A drone's flight camera hangs between two side supports; this is one of them. Datum: the camera's centre plane is x = 0, the lower plate is z = 0.

- The camera body is 19 mm wide, weighs 10 g and is held by an M2 screw from each side. Its tilt is set by hand and must stay. A few millimetres of choice fore and aft are wanted.
- Upper plate at z = 25.
- Two upright plastic tongues face each other at x = 12.1. At z = 25 they are 2 mm thick with tips 8.7 mm apart; at z = 0, 1.4 mm thick and 9.3 mm apart. They are the only side fixing.
- Guard walls leave 11.2 mm of length.
- An 11 g landing puts about 0.5 N on each support.
- It should fit without tools. Quantity: 4,000 a year.

With only 0.5 N to carry, the support can be soft and hold itself by squeeze. It is moulded in TPU, as a block 5 mm thick, 10.7 mm long and 25.3 mm high. The extra 0.3 mm is pressed between the plates.

A groove in each end takes a tongue. It tapers with the tongue and is 0.1 mm tighter on each side, so the part is pushed up from below until it wedges. The groove's top flares by 0.3 mm to find the tongue.

The inner face stands at x = 9.5, against the camera. Three 1.9 mm holes at 2.7 mm pitch cross the block at half height, giving 5.4 mm of choice fore and aft. They are tight on an M2 screw, whose friction holds the tilt.

CAD program (CadQuery, mm):

```python
"""Camera cheek."""

from math import radians, tan
import cadquery as cq

POST_L = 25
LEAD_IN = 0.3  # a side: flare at the top of each groove
DRAFT = 0.65
TONGUE_X, TONGUE_T, TONGUE_L = 12.1, 2, 1  # the guard's tongues: place, and at z = 25 their thickness and reach into the cheek
GRIP = 0.1  # a side: grooves on the guard's tongues
SQUEEZE = 0.3  # extra height, pressed between the plates
CAMERA_BAY = 19  # micro camera of 19 mm with M2 side screws; a 14 mm camera needs its own adapter
CHEEK_OUT_X, CHEEK_Y, CHEEK_R = 14.5, (66.7, 77.4), 0.8
CHEEK_L = CHEEK_Y[1] - CHEEK_Y[0]
CHEEK_H = POST_L + SQUEEZE
CHEEK_HOLE, CHEEK_HOLE_PITCH = 1.9, 2.7  # tight on the camera's M2 screws


def cheek_wall(inside_x):
    """A wall between two of the guard's tongues, about its own middle; its grooves taper with them and wedge tight."""
    sections = []
    for z, flare in ((0, 0), (CHEEK_H - 2 * LEAD_IN, 0), (CHEEK_H, LEAD_IN)):
        wider = flare - (POST_L - z) * tan(radians(DRAFT))
        section = cq.Workplane("XY", origin=(0, 0, z)).rect(
            TONGUE_T + 2 * (wider - GRIP), 2 * (TONGUE_L + wider)
        )
        sections.append(section.val())
    groove = cq.Workplane(obj=cq.Solid.makeLoft(sections, True))

    wall = (
        cq.Workplane("XY", origin=(inside_x, 0, 0))
        .box(CHEEK_OUT_X - inside_x, CHEEK_L, CHEEK_H, centered=(False, True, False))
        .edges("|Z")
        .fillet(CHEEK_R)
    )
    for y in (-CHEEK_L / 2, CHEEK_L / 2):
        wall = wall.cut(groove.translate((TONGUE_X, y, 0)))
    return wall


holes = (
    cq.Workplane("YZ", origin=(0, 0, POST_L / 2))
    .rarray(CHEEK_HOLE_PITCH, 1, 3, 1)
    .circle(CHEEK_HOLE / 2)
    .extrude(CHEEK_OUT_X)
)

result = cheek_wall(CAMERA_BAY / 2).cut(holes)
```
